The back half of a 230 g pipette's handle hangs on the user's forefinger; we need 5,000 a year, wiped with 70% ethanol. In mm from the swivel axis at its lower end, x up and z frontward from the joint, it meets a front half 123.5 long, y −17.5 to 12.5, with a rebate 0.9 in and 1.1 deep and bosses at (28,8.1), (28,−13.1), (118.5,7.7), (118.5,−12.7), and a battery cover behind z −5.5 from x 88.5. It holds a 23×21×10.5 pack centred at (103.3,−2.5,−4.2), reached by 1.5 pins at (112,−5) and (112,0), backs a board at z 6.8 and its contacts at x 122.95, y −7.5 and 2.5, and takes an 8 wide slider and lever mount at +y (x 0–18, 55–86.6) and a 12.7 swivel bush, collared to 14.2 at x 4–15.1, that pushes outward with 156 N (20×109/14) inside a 14.9 bore cup 2.5 long.

For the forefinger I put a hook 16 mm wide on the back, reaching about 27 mm out and curving down, so the 230 g hangs without a tight grip. It is moulded in one with the shell, in PC-ABS with 1.8 mm walls. Its foot is the thickest place, so the mould's core hollows it from inside against a sink mark. But the core ends at z −15, and just past it the hook as drawn is solid and about 4.5 mm thick, 2.5 times the wall, so a sink can still show there. Before the mould is cut, the hook must be slimmed there to the 3 mm or so that it has further out, and the core shortened to keep 1.8 mm round it.

The pack lies in a well 0.2 mm clear of it on each side. The well's 1.4 mm floor separates pack and board, and only two 2.6 mm holes let the pins through. Four posts rise from there to the board at z 6.8. A tongue behind each charging contact takes the push on it.

A lip 0.8 mm thick and 1 mm high enters the front half's rebate with 0.1 mm of side clearance and keeps the long walls in line.

Round the bush the cup leaves room for only 1 mm of plastic, so the cup carries the 156 N that would part the halves.

The model, in CadQuery:

```python
"""Back shell."""

import cadquery as cq

DRAFT, WALL = 1, 1.8
CLEAR_D = 2.0
BOSS_D = 4.4
TUBE_D = 12.7
NECK, FLAT, LENGTH, LEFT, RIGHT, FRONT = 11.25, 6, 123.5, 12.5, -17.5, 13.5
MID = (LEFT + RIGHT) / 2
GRIP_X, PANEL_X, COVER_X, COVER_Z = 17, 73, 88.5, -5.5
GRIP_PLAN = [(GRIP_X, -FLAT), (26, RIGHT), (118, RIGHT), (120.8, RIGHT + 1.5), (LENGTH, MID - 8),
             (LENGTH, MID + 8), (120.8, LEFT - 1.5), (118, LEFT), (26, LEFT), (GRIP_X, FLAT)]
GRIP = [(GRIP_X, NECK, -FLAT), (PANEL_X, FRONT, -FLAT), (79, FRONT, -11), (LENGTH, FRONT, -11)]  # place, height of the front, edge of the back
SHELL_SCREWS = [(28, MID + 10.6, -7.3), (28, MID - 10.6, -5.5)]  # x, y, seat
COVER_SCREWS = [(118.5, MID + 10.2, -7.3), (118.5, MID - 10.2, -7.3)]
LIP = (31, 115.5)  # of the back shell, in a rebate of the front
HOOK_W, HOOK_FOOT, HOOK_TIP = 16, 79, (74, -38)
BOARD_Z = 6.8
BOARD_POSTS = [(x, y) for x in (93, 114) for y in (-12.5, 7.5)]
CONTACTS = [MID - 5, MID + 5]
CONTACT_W = 2.8
PACK_X = 103.3
PACK = (23, 21, 10.5)
BAY_X, BAY_Z, BAY_WALL, BAY_R = COVER_X + 1.5, -1.5, WALL - 0.15, 0.8  # the battery bay's floor, sides and corners
PACK_PADS = [(112, MID - 2.5), (112, MID + 2.5)]
WELL_Z = 1.35
BUSH_END = 18
BUSH_COLLAR_D = 14.2
NECK_WALL, BUSH_RIB = 4, 15.2  # the bush's collar lies between them
LOCK_X, LOCK_D = 13.2, 2.1  # a 2 mm pin, put in here, holds the bush while the head is screwed on or off
BAND_D = 15.875
BAND_BORE = 14.875
BAND_X = -0.2
BAND_L = 2.5
BAND_FLOOR = 0.8
BAND_ROOM = BAND_X + BAND_L + 0.2
LINK_W = 8
SLIDER_Y, SLIDER_END = 7.45, 18
HUMP = [(60, LEFT), (87.3, 15.9)]
MOUNT_X0, MOUNT_X1 = 55, 86.6


def prism(points, z0, z1, draft=DRAFT, inset=0):
    """An outline at height z0, drawn to z1 and narrowing by its draft on the way."""
    outline = cq.Workplane(origin=(0, 0, z0)).polyline(points).close()
    if inset:
        outline = outline.offset2D(-inset, "intersection")
    return outline.extrude(z1 - z0, taper=draft)


def block(x0, x1, y0, y1, z0, z1, draft=DRAFT, r=0):
    outline = cq.Sketch().rect(x1 - x0, y1 - y0)
    if r:
        outline = outline.vertices().fillet(r).reset()
    centre = ((x0 + x1) / 2, (y0 + y1) / 2, z0)
    return cq.Workplane(origin=centre).placeSketch(outline).extrude(z1 - z0, taper=draft)


def pad(at, size, z0, z1, more=0, draft=DRAFT, r=0):
    """A block about a centre, larger by more on each side."""
    dx, dy = size[0] / 2 + more, size[1] / 2 + more
    return block(at[0] - dx, at[0] + dx, at[1] - dy, at[1] + dy, z0, z1, draft, r)


def peg(at, d, z0, z1, draft=0.75):
    return cq.Workplane(origin=(at[0], at[1], z0)).circle(d / 2).extrude(z1 - z0, taper=draft)


def eased(shape, r):
    """A drawn shape with all its edges rounded, but for those round its foot."""
    foot = shape.val().BoundingBox().zmin + 0.01
    return shape.edges().filter(lambda e: e.Center().z > foot).fillet(r)


def turned(*rows):
    """A round piece about X, from the corners (x, diameter) of its section."""
    return cq.Workplane().polyline([(x, d / 2) for x, d in rows]).close().revolve(360, (0, 0, 0), (1, 0, 0))


def rod(d, x0, x1):
    return cq.Workplane("YZ", origin=(x0, 0, 0)).circle(d / 2).extrude(x1 - x0)


def lofted(sections, inset=0):
    """A faceted body along X through sections (x, corners)."""
    wires = []
    for x, corners in sections:
        wire = cq.Wire.makePolygon([cq.Vector(x, y, z) for y, z in corners], close=True)
        wires.append(wire.offset2D(-inset, "intersection")[0] if inset else wire)
    return cq.Workplane(obj=cq.Solid.makeLoft(wires, True))


def octagon(w, side, face, h):
    return [(w, -side), (w, side), (face, h), (-face, h), (-w, side), (-w, -side), (-face, -h), (face, -h)]


def both(half):
    """A drafted half and its twin under the parting."""
    return half.union(half.mirror("XY"))


def handle_body(wall=0):
    """The handle's outside under the parting, or with wall the room in it: an eight-sided neck and a grip."""
    a, b = LEFT + 1, RIGHT - 1
    roof = [(x, [(a, -5.8), (a, z - 2.2), (FLAT, z), (-FLAT, z), (b, z - 3.5), (b, -5), (back, -NECK), (FLAT, -NECK)]) for x, z, back in GRIP]
    neck = octagon(NECK + 1, FLAT - 1, FLAT, NECK)
    grip = lofted(roof, wall).intersect(prism(GRIP_PLAN, 0, -15, inset=wall))
    if wall == WALL:
        grip = (
            grip.faces()
            .filter(lambda f: abs(f.normalAt().z) < 0.1 and f.Center().x > 27)
            .edges()
            .filter(lambda e: all(abs(v.Center().z) > 3 for v in e.Vertices()))
            .fillet(WALL / 2)
        )
    return grip.union(
        lofted([(0, neck), (27, neck)], wall).intersect(block(wall, 28, wall - NECK, NECK - wall, 0, -15))
    )


MID_WALL = handle_body(0.9)


def rim(inset, z0, z1):
    """The handle's outline at the parting."""
    return block(inset, 27, inset - NECK, NECK - inset, z0, z1, 0).union(prism(GRIP_PLAN, z0, z1, 0, inset=inset))


def boss(at, z0, z1, d=BOSS_D):
    """A screw boss, joined to the nearer side wall."""
    wall_y = LEFT if at[1] > 0 else RIGHT
    web = pad((at[0], (at[1] + wall_y) / 2), (d - 1.6, abs(wall_y - at[1])), z0, z1)
    return peg(at, d, z0, z1).union(web).intersect(MID_WALL)


def band_groove():
    """In the handle's lower end"""
    end = BAND_X + BAND_FLOOR + 0.2
    return turned((0, 0), (0, BAND_D + 0.7), (BAND_ROOM, BAND_D + 0.6), (BAND_ROOM, BAND_BORE - 0.08), (end, BAND_BORE - 0.14), (end, 0))


def lock_hole():
    return cq.Workplane("XZ", origin=(LOCK_X, 0, 0)).circle(LOCK_D / 2).extrude(NECK + 1)


def shell_half():
    """Wall, hump, seats for the swivel bush, channel for the slider's rail."""
    half = (
        handle_body()
        .union(prism([(HUMP[0][0] - 8, LEFT - 1), (89.2, LEFT - 1), HUMP[1]], 0, -6))
        .cut(handle_body(WALL))
    )
    # End wall and rib that the bush turns in, and the slider's ledge between them
    ribs = [(1, NECK_WALL, -NECK, NECK, 0), (BUSH_RIB, BUSH_END, -NECK, SLIDER_Y + 1.5, 0), (3, BUSH_RIB + 1, 5.8, SLIDER_Y + 1.5, -3)]
    for *plan, z in ribs:
        half = half.union(block(*plan, -10.5, z, 0.5).intersect(MID_WALL))
    half = (
        half.cut(rod(TUBE_D + 0.1, -1, BUSH_END + 1))
        .cut(rod(BUSH_COLLAR_D + 0.2, NECK_WALL, BUSH_RIB))
        .cut(band_groove())
        .cut(lock_hole())
    )
    # Channel for the slider's rail, flush with the floor of the slot
    channel = block(NECK_WALL - 0.1, SLIDER_END + 1, SLIDER_Y - 0.1, NECK - WALL + 0.25, 0, -6.2)
    return half.cut(channel.intersect(handle_body(1.2)))


def side_slots():
    return [both(block(-1, SLIDER_END + 0.03, SLIDER_Y - 0.1, 15, 0, LINK_W / 2 + 0.2)), both(block(MOUNT_X0 - 0.1, MOUNT_X1 + 0.1, 9, 20, 0, LINK_W / 2 + 0.1))]


def counterbores(screws):
    return [peg(at, 4, -NECK, at[2]) for at in screws]


def battery_bay():
    """The room behind the cover, with the well that the pack lies in."""
    back = block(COVER_X, LENGTH + 1, RIGHT - 1, LEFT + 1, -NECK - 1, COVER_Z, 0)
    room = eased(prism(GRIP_PLAN, -6, BAY_Z, inset=BAY_WALL), BAY_R).intersect(block(COVER_X, LENGTH, RIGHT, LEFT, -7, 0, 0))
    return back.union(room).union(eased(pad((PACK_X, MID), PACK, BAY_Z, WELL_Z, 0.2), 0.6))


def finger_hook():
    (x, z), half = HOOK_TIP, HOOK_W / 2
    return (
        cq.Workplane("XZ", origin=(0, MID + HOOK_W, 0))
        .moveTo(COVER_X - 0.2, -10)
        .spline([(87.2, -23), (83, -33), HOOK_TIP], includeCurrent=True)
        .lineTo(x, z + 2.4)
        .spline([(80.8, -31.2), (84, -23), (82.8, -16), (HOOK_FOOT - 1.3, -10)], includeCurrent=True)
        .close()
        .extrude(2 * HOOK_W)
        .intersect(block(x - 0.4, COVER_X + 6, MID - half, MID + half, -10, z - 1, 0.6, 4.5))
        .faces()
        .filter(lambda f: f.geomType() == "EXTRUSION")
        .edges()
        .filter(lambda e: e.Center().z < -NECK)
        .fillet(0.8)
    )


def hook_core():
    """Hollows the hook's foot from inside"""
    sections = [(x, [(MID - 6.2, -9), (MID + 6.2, -9), (MID + 6, z), (MID - 6, z)]) for x, z in ((81.5, -10.5), (84.6, -15), (86.2, -15))]
    return lofted(sections).intersect(block(81, 86.3, -20, 20, -9, -16, 2))


floor = WELL_Z + 1.4
part = (
    shell_half()
    .union(rim(1, -0.5, 1).cut(rim(WALL, -1, 2)).intersect(block(*LIP, RIGHT, LEFT, -1, 2, 0)))
    .union(finger_hook())
    .cut(hook_core())
)
# Floor of the battery bay, with posts under the board and tongues behind the contacts
part = part.union(rim(0.9, BAY_Z - BAY_R, 0).intersect(block(BAY_X, LENGTH, RIGHT, LEFT, -2, 1, 0)))
part = part.union(pad((PACK_X, MID), PACK, 0, floor, 1.5, r=1.5))
for at in BOARD_POSTS:
    part = part.union(peg(at, 2, floor - 0.5, BOARD_Z))
for y in CONTACTS:
    part = part.union(pad((LENGTH - 1.25, y), (1.3, CONTACT_W + 0.4), 0, BOARD_Z - 0.4))
part = part.cut(battery_bay())
for at in COVER_SCREWS:
    part = part.union(boss(at, -0.5, COVER_Z))
for at in PACK_PADS:
    part = part.cut(peg(at, 2.6, floor, WELL_Z))
for at in SHELL_SCREWS:
    part = part.union(boss(at, -NECK, at[2] + 1.4, 6.4))
    part = part.union(boss(at, -NECK, 0))
for at in SHELL_SCREWS:
    part = part.cut(peg(at, CLEAR_D + 0.15, 0, -NECK, 0.55))
for at in COVER_SCREWS:
    part = part.cut(peg(at, CLEAR_D + 0.15, COVER_Z - 0.5, 1, 0.55))
for tool in counterbores(SHELL_SCREWS) + side_slots():
    part = part.cut(tool)

result = part
```
